The hub joins a bought tyre to a wheel gearbox on a 1.8 tonne indoor robot. Datum: the tyre's inboard edge, distances outboard.
- Tyre: 200 mm across, 80 wide, on a steel band with a 165 mm bore, outside 175. Pressed on, and it must not creep either way. Tyres get replaced.
- A ring, 5 mm thick with six countersunk M6 x 16 screws on a 143 circle, clamps the band's outboard edge.
- Gearbox: output face at 55 mm, pilot 32 mm across and 6 long, six M10 threads on a 56 circle.
- Bolt heads round the gearbox reach 125 mm across and come up to 2 mm inboard of the datum.
- Nothing but the ring may stand outboard of the tyre.
- Load 4 kN; torque 240 N m peak, reversing.
- 300 a year.

Tyre and pilot must run true to each other, so the hub is turned from a sawn S355 slug with the tyre seat and the pilot bore cut in one chucking.

The seat is 165.1 mm, a 0.1 press in the band. Inboard a shoulder of 171 stops the band. Outboard the seat ends at 79.7, 0.3 short of the tyre's edge, so the ring clamps the band and not the hub.

The gearbox sits inside the wheel. A pocket of 144 mm clears its bolt heads by 9.5 a side and leaves a rim of 10.5. The web is 12 thick, from 55 to 67, so M10 heads end at 77, inside a dish 120 across. Outside the dish the metal stays solid, for six M6 threads 13 deep.

At 240 N m each of the six bolts has 240 / 0.028 / 6 = 1.4 kN to hold, which clamping friction carries.

The part in build123d (millimetres):

```python
"""Wheel hub."""

import math
from build123d import *

CLEAR = {3: 3.4, 4: 4.5, 5: 5.5, 6: 6.6, 8: 9, 10: 11, 12: 13.5, 16: 17}  # ISO 273 clearance holes
LEAD_IN = 1
WHEEL_W = 80
HUB_D = 165
HUB_POCKET = 144
HUB_WEB = (55, 67)
HUB_PILOT = 32
HUB_PCD = 56
HUB_BOLTS = 6
TYRE_PRESS, SEAT_SHORT = 0.1, 0.3  # each hub is turned to suit its tyre, and a ring clamps the band against its shoulder
HUB_SHOULDER = (171, 3)
HUB_DISH = 120
RING_PCD = 143
RING_SCREWS = 6
RING_TAPPED = 13
SEAT_END = WHEEL_W - SEAT_SHORT


def outline(points, plane=Plane.XY):
    """A closed outline; a third number rounds that corner."""
    with BuildSketch(plane) as sketch:
        Polygon(*[p[:2] for p in points], align=None)
        for x, y, radius in (p for p in points if len(p) == 3):
            fillet(sketch.vertices().sort_by_distance((x, y, 0))[0], radius)
    return sketch.sketch


def spin(points, mode=Mode.ADD):
    """Revolves a profile of (radius, z) about Z."""
    revolve(outline(points, Plane.XZ), Axis.Z, mode=mode)


def holes(points, d, depth=None, plane=Plane.XY):
    with Locations(*[plane.location * Pos(*p) for p in points]):
        Hole(d / 2, depth)


def circle_of(count, diameter, start=0):
    return [(diameter / 2 * math.cos(a), diameter / 2 * math.sin(a)) for a in (math.radians(start + k * 360 / count) for k in range(count))]


rim, pocket, dish, pilot, c = (HUB_D + TYRE_PRESS) / 2, HUB_POCKET / 2, HUB_DISH / 2, HUB_PILOT / 2, LEAD_IN
shoulder, back = HUB_SHOULDER[0] / 2, -HUB_SHOULDER[1]
with BuildPart() as part:
    spin([(pocket + c, back), (shoulder - c, back), (shoulder, back + c), (shoulder, 0), (rim, 0), (rim, SEAT_END - c), (rim - c, SEAT_END),
          (dish + c, SEAT_END), (dish, SEAT_END - c), (dish, HUB_WEB[1]), (pilot, HUB_WEB[1]), (pilot, HUB_WEB[0] + c), (pilot + c, HUB_WEB[0]),
          (pocket, HUB_WEB[0]), (pocket, back + c)])
    holes(circle_of(HUB_BOLTS, HUB_PCD), CLEAR[10])
    holes(circle_of(RING_SCREWS, RING_PCD), 6, RING_TAPPED, Plane.XY.offset(SEAT_END))

result = part.part
```
